Each C13 outlet of a power strip has its boss as a separate piece, 32,000 a year, which enters from behind through a 16.1 x 23.3 mm opening in a 2 mm floor; behind the floor is a rebate of 19.9 x 25.7, 2 deep, closed by a back plate. The boss stands 18 mm before the floor and follows IEC 60320: 15.8 x 23, the corners on the earth side cut, with blades of 4 x 2 at (-2, 7), (2, 0) and (-2, -7) from its centre. On each blade's axis stands a 230 V or earth contact, 5.6 high in y, on a seat of 8.5 x 5.4 that rises 2 mm from the back plate; its channel reaches from x -4.4 to 4.3 and is 5.4 long, and only its leaves, from x -2 to 2, go further forward, to 16.2 from the seat. A hand pulls with up to 100 N, and the tool has no slides.

The piece insulates three poles and carries a pull, so I mould it in flame-retardant PA6-GF30.

A foot of 19.6 x 25.4 x 2 fills the rebate with 0.15 mm a side. It is wider than the opening all round, so the floor takes a pull and the back plate a push.

Each contact has a pocket cored from behind. For the first 7.55 mm it is 9.1 wide, for seat and channel, and then it narrows to 7.7. The step is a 1.4 mm ledge just 0.15 before the channel's edge, and it stops a contact from being drawn out with a blade. Because the seats enter the pockets, the surface path between poles runs down and up again by 2 mm.

A 2 mm face closes the front, with slots of 4.6 x 2.4 for the blades. Their pins shut off on the pocket cores, so no slide is needed. Three more blind cores thin out the solid places beside the pockets.

CAD program (CadQuery, mm):

```python
"""Outlet insert. One IEC 60320 C13 boss, on a foot that the back plate clamps behind the floor.
z = 0 is the inside of the 2 mm front face, +z points to the plug, and the foot's back lies at z = -20."""

import cadquery as cq

FLANGE_T = 2
LEAD_IN = 0.6
BOSS, BOSS_CHAMFER, BOSS_R, BOSS_DEPTH = (15.8, 23), 4.8, 2.5, 18
NEUTRAL, EARTH, LIVE = POLES = (-2, 7), (2, 0), (-2, -7)
BLADE_SLOT = (4.6, 2.4)
DRAFT = 0.6
FOOT = (19.6, 25.4)
FOOT_T = 2
FLOOR_T = 2
BODY_DEPTH = BOSS_DEPTH - FLANGE_T + FLOOR_T + FOOT_T
POCKET, POCKET_X, LEDGE, END_PLAY = (7.7, 6), 0.65, 1.4, 0.15  # the ledge takes the pull on a contact
SEAT_H = 2
CORINGS = [(5, 5.4, 2.6, 2.6), (5, -5.4, 2.6, 2.6), (-5.1, 0, 2.6, 5.4)]  # x, y, length, width
SEATS = [(x + POCKET_X - LEDGE / 2, y) for x, y in POLES]
CHANNEL_L = 5.4


def keyed(size, corner, radius):
    """The outline of a C13 face: two round corners, and two cut ones on the side of the earth."""
    x, y = size[0] / 2, size[1] / 2
    points = [(-x, -y), (x - corner, -y), (x, corner - y), (x, y - corner), (x - corner, y), (-x, y)]
    outline = cq.Wire.makePolygon([cq.Vector(*point) for point in points], close=True)
    outline = outline.fillet(radius / 2, [v for v in outline.Vertices() if v.X > 0])
    return outline.fillet(radius, [v for v in outline.Vertices() if v.X < 0])


def contact_pockets():
    """The room for three contacts in an insert."""
    room = (
        cq.Workplane("XY", origin=(0, 0, -BODY_DEPTH))
        .pushPoints([(x + POCKET_X, y) for x, y in POLES])
        .rect(*POCKET)
        .extrude(BODY_DEPTH, taper=DRAFT)
    )
    seats = (  # wider for the seats and the contacts' channels
        cq.Workplane("XY", origin=(0, 0, -BODY_DEPTH))
        .pushPoints(SEATS)
        .rect(POCKET[0] + LEDGE, POCKET[1])
        .extrude(SEAT_H + CHANNEL_L + END_PLAY, taper=DRAFT)
    )
    return room.union(seats)


foot = (
    cq.Workplane("XY")
    .add(keyed(FOOT, BOSS_CHAMFER, BOSS_R))
    .toPending()
    .extrude(FOOT_T)
    .translate((0, 0, -BODY_DEPTH))
)
boss = (
    cq.Workplane("XY")
    .add(keyed(BOSS, BOSS_CHAMFER, BOSS_R))
    .toPending()
    .extrude(FLOOR_T + BOSS_DEPTH, taper=DRAFT)
    .faces(">Z")
    .edges()
    .chamfer(LEAD_IN)
    .translate((0, 0, FOOT_T - BODY_DEPTH))
)
insert = foot.union(boss).cut(contact_pockets())
for x, y, length, width in CORINGS:
    coring = (
        cq.Workplane("XY", origin=(0, 0, -BODY_DEPTH))
        .center(x, y)
        .rect(length, width)
        .extrude(BODY_DEPTH, taper=DRAFT)
    )
    insert = insert.cut(coring)
blade_slots = cq.Workplane("XY").pushPoints(POLES).rect(*BLADE_SLOT).extrude(FLANGE_T)

result = insert.cut(blade_slots)
```
